The input of a ball screw axis is a coupling half that must run true at up to 6,600 rpm and pass 2.9 Nm in both directions without play. It seats on a collar face 30 mm across with a 16 mm bore, 10.7 mm deep; measured back from that face, the screw inside shows a ground tip 6.5 mm across from 3 to 6 mm, with an M4 thread in its end, then two flats 6.5 mm apart from 6 to 10.7 mm. Forward of the face, the customer's elastic spider needs three jaws starting at 4.5 mm and about 10 mm long, each 4.2 mm wide on a 16.6 mm circle and 9.6 mm wide on a 30 mm circle, and no screw head may stand above the jaw roots. Yearly need: 3,000.

Friction carries the torque, because flats always have some play. An M4 screw at 3 Nm pulls with 3,000/(0.2 × 4) = 3,750 N. On the collar's ring face, at a mean radius of 11.8 mm and a friction of 0.15, that holds 6.6 Nm. A slot 6.6 mm wide over the flats is the backup.

Only the ground tip centres the hub, in a reamed 6.5 mm seat. The boss around it, 15.5 mm across and 10.3 mm long, stays 0.25 mm clear of the collar's bore, so the two do not compete.

I turn it from 7075-T6, with seat, face and outside in one chucking so that they run true together. The gaps between the jaws and the slot are milled afterwards. A counterbore 9 mm across and 4.6 mm deep sinks the 4 mm screw head. The jaw tips are chamfered to lead in the spider.

The part in FreeCAD (millimetres):

```python
"""Jaw hub. Its screw clamps it on the collar's face, which holds 6.6 N m without play; the slot on the screw's flats backs that up."""

import math
import FreeCAD as App
import Part
from FreeCAD import Vector

CLEAR = {3: 3.4, 4: 4.5}
LEAD_IN = 0.3
HUB_D, HUB_T = 30, 4.5
HUB_BORE_D, HUB_BORE_DEEP = 9, 4.6
BOSS_D, BOSS_L = 15.5, 10.3  # stands free in the collar
PILOT_D = 6.5
PILOT_L = 3
TANG_W = PILOT_D
TANG_PLAY = 0.1
HUB_SLOT_DEEP = 4.6
JAWS, JAW_L, JAW_BORE, JAW_CHAMFER, JAW_EDGE = 3, 10.3, 16.6, 1.2, 0.6
JAW_ROOT_W, JAW_RIM_W, JAW_FLANK_R = 4.2, 9.6, 10
Z = Vector(0, 0, 1)


def both_sides(half):
    """The corners of a symmetric outline, from those of its right half."""
    return half + [(-x, y, r) for x, y, r in reversed(half)]


def jaw_flank():
    """Root and rim corner of the flank on the +Y side of the jaw that lies along X."""
    return [(math.sqrt(d**2 - w**2) / 2, w / 2) for d, w in ((JAW_BORE, JAW_ROOT_W), (HUB_D, JAW_RIM_W))]


def turned(corners):
    """Solid turned about Z from (radius, height) corners, with its seam at -X, between two jaws."""
    points = [Vector(-r, 0, z) for r, z in corners]
    return Part.Face(Part.makePolygon(points + points[:1])).revolve(Vector(0, 0, 0), Z, 360)


tip = HUB_T + JAW_L
(x0, y0), (x1, y1) = jaw_flank()
chord = math.hypot(x1 - x0, y1 - y0)
sagitta = JAW_FLANK_R - math.sqrt(JAW_FLANK_R**2 - chord**2 / 4)
# middle of the hollow flank
xm = (x0 + x1) / 2 + sagitta * (y1 - y0) / chord
ym = (y0 + y1) / 2 - sagitta * (x1 - x0) / chord
outline = [
    Part.Arc(Vector(x0, y0, HUB_T), Vector(xm, ym, HUB_T), Vector(x1, y1, HUB_T)),
    Part.Arc(Vector(x1, y1, HUB_T), Vector(HUB_D / 2, 0, HUB_T), Vector(x1, -y1, HUB_T)),
    Part.Arc(Vector(x1, -y1, HUB_T), Vector(xm, -ym, HUB_T), Vector(x0, -y0, HUB_T)),
    Part.Arc(Vector(x0, -y0, HUB_T), Vector(JAW_BORE / 2, 0, HUB_T), Vector(x0, y0, HUB_T)),
]
jaw = Part.Face(Part.Wire([arc.toShape() for arc in outline])).extrude(Vector(0, 0, JAW_L))
flanks = [e for e in jaw.Edges if e.CenterOfMass.z > tip - 1e-6 and abs(e.Curve.Radius - JAW_FLANK_R) < 1e-6]
jaw = jaw.makeChamfer(JAW_EDGE, flanks)

hub = turned([
    (0, -BOSS_L),
    (BOSS_D / 2 - LEAD_IN, -BOSS_L),
    (BOSS_D / 2, -BOSS_L + LEAD_IN),
    (BOSS_D / 2, 0),
    (HUB_D / 2 - LEAD_IN, 0),
    (HUB_D / 2, LEAD_IN),
    (HUB_D / 2, HUB_T),
    (0, HUB_T),
])
hub = hub.multiFuse([jaw.rotated(Vector(0, 0, 0), Z, i * 360 / JAWS) for i in range(JAWS)]).removeSplitter()

# lead-in for the coupling's spider
hub = hub.cut(turned([
    (HUB_D / 2 - JAW_CHAMFER, tip),
    (HUB_D / 2 + 1, tip - JAW_CHAMFER - 1),
    (HUB_D / 2 + 1, tip),
]))

# counterbored hole for the screw
hub = hub.cut(Part.makeCylinder(HUB_BORE_D / 2, HUB_BORE_DEEP, Vector(0, 0, HUB_T - HUB_BORE_DEEP)))
hub = hub.cut(Part.makeCylinder(CLEAR[4] / 2, HUB_T + BOSS_L, Vector(0, 0, -BOSS_L)))

# reamed seat on the screw's tip, with its drilled end
hub = hub.cut(Part.makeCylinder(PILOT_D / 2, HUB_SLOT_DEEP + PILOT_L, Vector(0, 0, -BOSS_L)))
hub = hub.cut(Part.makeCylinder((PILOT_D - 0.2) / 2, HUB_SLOT_DEEP + PILOT_L + 0.5, Vector(0, 0, -BOSS_L)))

# takes the screw's flats
side = (TANG_W + TANG_PLAY) / 2
corners = both_sides([(side + LEAD_IN, 0, 0), (side, LEAD_IN, 0), (side, HUB_SLOT_DEEP, 0)])
points = [Vector(-BOSS_D, y, z - BOSS_L) for y, z, _ in corners]
slot = Part.Face(Part.makePolygon(points + points[:1])).extrude(Vector(2 * BOSS_D, 0, 0))
hub = hub.cut(slot)

result = hub
Part.show(result)
```
